This housing carries the front bearings of a gear train and bolts to a machine plate by four M4 screws on a 70 mm circle, 8 mm deep; the plate has a 28 mm hole round the output. From the middle of the mounting face (seen from behind, z rearward) it holds a 16 × 5 ball bearing at (0, −10), front at z −1, and bushes 9 × 5 at (−8.03, 11.47) and 12 × 6 at (8.45, 10.74), rear ends at z 8, under 245, 81 and 275 N; on those axes turn wheels 33.1, 21.8 and 24.8 mm across, between z 8.5 and 29. At z 33 a 60 mm square flange closes it, with M4 screws on the same circle passing a flush plate, 56.6 square and 3 thick, that has M3 screws at ±(−25.2, 16) and 3 mm dowels at ±(24.5, 16); 20,000 a year, IP40.

Three bearing seats in line with a plate seat call for one rigid piece, and at 20,000 a year that is an A380 die casting with milled seats. The outside has 1° of draft and the room 1.7°, which leaves walls of 2.2 to 2.6 mm.

The ball bearing starts 1 mm ahead of the mounting face, so a boss 24 mm across stands 3 mm proud, inside the plate's 28 mm hole. Ribs run from the bearing's hub to both bush bosses and to two corner pads, and spread the loads over a thin floor.

A recess 57 mm square and 3 mm deep takes the plate flush and leaves a 1.5 mm rim. The corners are solid pads. One 3.3 mm hole runs through each and is threaded from both ends, 10 mm for the host's screw and 11.5 mm for the flange's. A 53 mm relief, 0.5 deep, keeps the middle of the face off the host plate.

The model, in CadQuery:

```python
"""Gear case."""

import math
import cadquery as cq

FRAME = 60
FRAME_R = 5
CASE_L = 33
OFFSET = 10  # output shaft below the motor axis
MOUNT_PCD = 70  # standard face of 60 mm gearheads: four M4
MOUNT_DEPTH = 10
LEAD_IN = 0.3
STOCK = 0.4  # machining stock on die castings
CAST_R, CORE_R = 1, 0.7  # inside corners of the castings
M3 = 3
M3_CORE = 2.5
M4 = 4
M4_CORE = 3.3
MOTOR_PINION, FIRST_WHEEL = (0.5, 14, 0.2), (0.5, 42, -0.2)
FIRST_PINION, SECOND_WHEEL = (0.6, 15, 0.3), (0.6, 40, -0.3)
SECOND_PINION, OUTPUT_WHEEL = (0.8, 16, 0.3), (0.8, 40, -0.3)
FIRST_SHAFT_ANGLE = 125  # about the motor axis
PRESS = 0.02  # interference of a ground or sized part in its bore
BEARING_688 = (8, 16, 5, 10.6)
BUSH_D = 9
BUSH_L = 5
LARGE_BUSH_D = 12
LARGE_BUSH_L = 6
DOWEL_D = 3
CASE_DRAFT = 1
CASE_EDGE_R = 0.6
FACE_RELIEF_D, FACE_RELIEF_DEPTH = 53, 0.5
BOSS_D, BOSS_H, BOSS_EDGE_R, BOSS_FOOT_R = 24, 3, 0.4, 0.6
SHAFT_HOLE_D = 8.7
MOUNT_SINK_D = 5
CASE_WALL, CASE_FLOOR, CASE_ROOM_DRAFT = 2.2, 3, 1.7
PAD_X, PAD_Y, PAD_R = 21.2, 12.6, 3.4  # corner pads that take the screws and dowels
BEARING_HUB_D, RIB_W, RIB_TOP = 22, 2.5, 4.5
BUSH_TOP_AT, OUTPUT_BEARING_AT = 8, -1
OUTPUT_RELIEF_D, RELIEF_DEPTH = 13, 0.5  # clears a bearing's inner ring
DOWEL_SEAT_D = DOWEL_D - PRESS
SIDE_X, SIDE_Y, DOWEL_X = 25.2, 16, 24.5  # plate screws and dowels
FLANGE_THREAD, PLATE_THREAD, PLATE_DRILL, DOWEL_DEPTH = 11.5, 8.5, 10.2, 6.5  # depths under the plate
PLATE_T = 3
PLATE_SEAT = 57
PLATE_SEAT_R = 3.5
PLATE_AT = CASE_L - PLATE_T


def polar(radius, angle):
    return radius * math.cos(math.radians(angle)), radius * math.sin(math.radians(angle))


def heading(a, b):
    return math.degrees(math.atan2(b[1] - a[1], b[0] - a[0]))


def centres(pinion, wheel):
    return pinion[0] * (pinion[1] + wheel[1]) / 2


def second_axis():
    """The second shaft lies where it meshes with both the first shaft and the output."""
    span, near, far = math.dist(OUTPUT_XY, FIRST_XY), centres(SECOND_PINION, OUTPUT_WHEEL), centres(FIRST_PINION, SECOND_WHEEL)
    swing = math.degrees(math.acos((span**2 + near**2 - far**2) / (2 * span * near)))
    x, y = polar(near, heading(OUTPUT_XY, FIRST_XY) - swing)
    return OUTPUT_XY[0] + x, OUTPUT_XY[1] + y


OUTPUT_XY = (0, -OFFSET)
FIRST_XY = polar(centres(MOTOR_PINION, FIRST_WHEEL), FIRST_SHAFT_ANGLE)
SECOND_XY = second_axis()
MOUNT_HOLES = [polar(MOUNT_PCD / 2, 45 + 90 * k) for k in range(4)]
PLATE_SCREWS = [(-SIDE_X, SIDE_Y), (SIDE_X, -SIDE_Y)]
DOWELS = [(DOWEL_X, SIDE_Y), (-DOWEL_X, -SIDE_Y)]
FRONT_BUSHES = [(FIRST_XY, BUSH_D, BUSH_L), (SECOND_XY, LARGE_BUSH_D, LARGE_BUSH_L)]  # place, outside, length


def turned(points):
    """A solid of revolution about Z, from its half section as (diameter, z)."""
    return (
        cq.Workplane("XZ")
        .polyline([(d / 2, z) for d, z in points])
        .close()
        .revolve(360, (0, 0, 0), (0, 1, 0))
    )


def bore(d, mouth, floor, lead=LEAD_IN):
    """The room of a flat-bottomed bore, with a lead-in at its mouth."""
    way = math.copysign(1, floor - mouth)
    return turned([(0, mouth), (d + 2 * lead, mouth), (d, mouth + way * lead), (d, floor), (0, floor)])


def drilled(d, mouth, end):
    """The room of a blind hole that ends in the drill's point."""
    return turned([(0, mouth), (d, mouth), (d, end), (0, end + math.copysign(0.3 * d, end - mouth))])


def at_height(part, z):
    return part.edges().filter(lambda edge: all(abs(edge.positionAt(t).z - z) < 0.001 for t in (0, 0.5, 1)))


def cored(d, mouth, floor, draft, end_r=0):
    """A drafted core pin or boss, d across at its mouth."""
    pin = turned([(0, mouth), (d, mouth), (d - 2 * abs(floor - mouth) * math.tan(math.radians(draft)), floor), (0, floor)])
    if end_r:
        pin = at_height(pin, floor).fillet(end_r)
    return pin


def rounded_square(size, radius):
    return cq.Sketch().rect(size, size).vertices().fillet(radius).reset()


def case_room():
    """The inside of the gear case as cast: corner pads, bush bosses, bearing hub and ribs."""
    inside, top = FRAME / 2 - CASE_WALL, CASE_L + STOCK
    reach = inside - 0.01
    pad_corners = cq.selectors.BoxSelector((-reach, -reach, -1), (reach, reach, 1))
    plan = (
        cq.Sketch()
        .rect(2 * inside, 2 * PAD_Y)
        .rect(2 * PAD_X, 2 * inside)
        .clean()
        .reset()
        .vertices(pad_corners)
        .fillet(PAD_R)
        .reset()
        .vertices(-pad_corners)
        .fillet(2.5 * CAST_R)
        .reset()
    )
    room = (
        cq.Workplane("XY", origin=(0, 0, top))
        .placeSketch(plan)
        .extrude(CASE_FLOOR - top, taper=CASE_ROOM_DRAFT)
    )
    room = at_height(room, CASE_FLOOR).fillet(CAST_R)
    for xy, outside, _ in FRONT_BUSHES:
        room = room.cut(cored(outside + 2 * CASE_WALL, CASE_FLOOR, BUSH_TOP_AT + STOCK, 4).translate((*xy, 0)))
    room = room.cut(cored(BEARING_HUB_D, CASE_FLOOR, RIB_TOP + STOCK, 7).translate((*OUTPUT_XY, 0)))
    for end in (FIRST_XY, SECOND_XY, (-PAD_X, -SIDE_Y), (PAD_X, -SIDE_Y)):
        length = math.dist(OUTPUT_XY, end) + RIB_W
        along = (end[0] - OUTPUT_XY[0], end[1] - OUTPUT_XY[1], 0)
        rib = (
            cq.Workplane(cq.Plane(origin=(*OUTPUT_XY, CASE_FLOOR), xDir=along, normal=(0, 0, 1)))
            .center(length / 2, 0)
            .rect(length, RIB_W)
            .extrude(RIB_TOP - CASE_FLOOR, taper=8)
        )
        room = room.cut(rib)
    seat = (
        cq.Workplane("XY", origin=(0, 0, top))
        .placeSketch(rounded_square(PLATE_SEAT - STOCK, PLATE_SEAT_R))
        .extrude(-PLATE_T, taper=5)
    )
    room = room.union(seat)
    for xy, outside, long in FRONT_BUSHES:
        pin = cored(outside - STOCK, BUSH_TOP_AT + STOCK, BUSH_TOP_AT - long + STOCK, 4.5, CORE_R)
        room = room.union(pin.translate((*xy, 0)))
    pin = cored(BEARING_688[1] - STOCK, RIB_TOP + STOCK, OUTPUT_BEARING_AT + STOCK, 4.5, CORE_R)
    return room.union(pin.translate((*OUTPUT_XY, 0)))


def case_casting():
    top = CASE_L + STOCK
    case = (
        cq.Workplane("XY", origin=(0, 0, top))
        .placeSketch(rounded_square(FRAME, FRAME_R))
        .extrude(-top, taper=CASE_DRAFT)
    )
    case = at_height(case, 0).fillet(CASE_EDGE_R)
    case = case.cut(cored(FACE_RELIEF_D, 0, FACE_RELIEF_DEPTH, 45, CAST_R))
    case = case.union(cored(BOSS_D, FACE_RELIEF_DEPTH, -BOSS_H, 2.5, BOSS_EDGE_R).translate((*OUTPUT_XY, 0)))
    case = at_height(case, FACE_RELIEF_DEPTH).sort(lambda edge: edge.Length())[0].fillet(BOSS_FOOT_R)
    return case.cut(case_room())


case = case_casting()
case = case.cut(cq.Workplane("XY", origin=(0, 0, CASE_L)).rect(2 * FRAME, 2 * FRAME).extrude(PLATE_T))
case = case.cut(
    cq.Workplane("XY", origin=(0, 0, PLATE_AT))
    .placeSketch(rounded_square(PLATE_SEAT, PLATE_SEAT_R))
    .extrude(PLATE_T)
)
case = case.newObject(case.faces(">Z").val().innerWires()[0].Edges()).chamfer(LEAD_IN)

for xy, outside, long in FRONT_BUSHES:
    place = (*xy, BUSH_TOP_AT)
    case = case.cut(cq.Workplane("XY", origin=place).circle(outside / 2 + CASE_WALL).extrude(2 * STOCK))
    case = case.cut(bore(outside, 0, -long).translate(place))

case = case.cut(bore(BEARING_688[1], RIB_TOP + STOCK, OUTPUT_BEARING_AT).translate((*OUTPUT_XY, 0)))
bearing_floor = cq.Workplane("XY", origin=(*OUTPUT_XY, OUTPUT_BEARING_AT))
case = case.cut(bearing_floor.circle(OUTPUT_RELIEF_D / 2).extrude(-RELIEF_DEPTH))
case = case.cut(bearing_floor.circle(SHAFT_HOLE_D / 2).extrude(-BOSS_H))

case = case.cut(cq.Workplane("XY").pushPoints(MOUNT_HOLES).circle(M4_CORE / 2).extrude(CASE_L))
for xy in MOUNT_HOLES:
    case = case.cut(bore(M4, 0, MOUNT_DEPTH, (MOUNT_SINK_D - M4) / 2).translate((*xy, 0)))
    case = case.cut(bore(M4, PLATE_AT, PLATE_AT - FLANGE_THREAD).translate((*xy, 0)))
for xy in PLATE_SCREWS:
    case = case.cut(drilled(M3_CORE, PLATE_AT, PLATE_AT - PLATE_DRILL).translate((*xy, 0)))
    case = case.cut(bore(M3, PLATE_AT, PLATE_AT - PLATE_THREAD).translate((*xy, 0)))
for xy in DOWELS:
    case = case.cut(drilled(DOWEL_D - 0.2, PLATE_AT, PLATE_AT - DOWEL_DEPTH - 1).translate((*xy, 0)))
    case = case.cut(bore(DOWEL_SEAT_D, PLATE_AT, PLATE_AT - DOWEL_DEPTH).translate((*xy, 0)))

result = case
```
